Two round castings pass up through the floor of a coolant tray. Each opening needs an upstand that keeps the coolant out of the machine's base. One design is to serve both.

Heights are in mm above the base's deck, diameters about each casting's axis.
1. The tray floor is 3 mm steel plate lying on the deck, with a 356 hole at each place.
2. At the spindle the casting's flange is 350 across. A turning skirt hangs outside the upstand, 372 in the bore, with its lower edge at 40. The turning flange's underside is at 80.
3. At the column the foot is 330 across. A flat rubber disc, 380 outside and gripping the column at any height, is to rest on the upstand.
4. It meets water-based coolant and daily hosing, and carries no other load.
5. Eighty a year, two for each machine.

Coolant must climb over the upstand to get in, so height matters most, and the turning flange limits it. I make the collar 57 mm high. On the 3 mm floor it ends at 60, which is 20 mm above the skirt's lower edge and 20 mm below the flange. Skirt and collar form a labyrinth that never touches.

The bore is 356 mm, in line with the hole in the floor, and clears the spindle's flange by 3 mm all round. With a 3 mm wall the outside is 362 mm, which leaves 5 mm to the skirt. At the column the rubber disc lies on the rim and overhangs it by 9 mm, so drips fall outside.

It is a strip of S235, rolled and seam welded, which needs no tool of its own. The steel welds readily to the floor, and both are coated together.

The part in CadQuery (millimetres):

```python
"""Tray collar. Its foot, at z = 0, stands on the tray floor, 3 above the deck."""

import cadquery as cq

PLATE = 3
COLLAR_D, COLLAR_H = 356, 57

inside = COLLAR_D
outside = COLLAR_D + 2 * PLATE
length = COLLAR_H

result = cq.Workplane("XY").circle(outside / 2).circle(inside / 2).extrude(length)
```
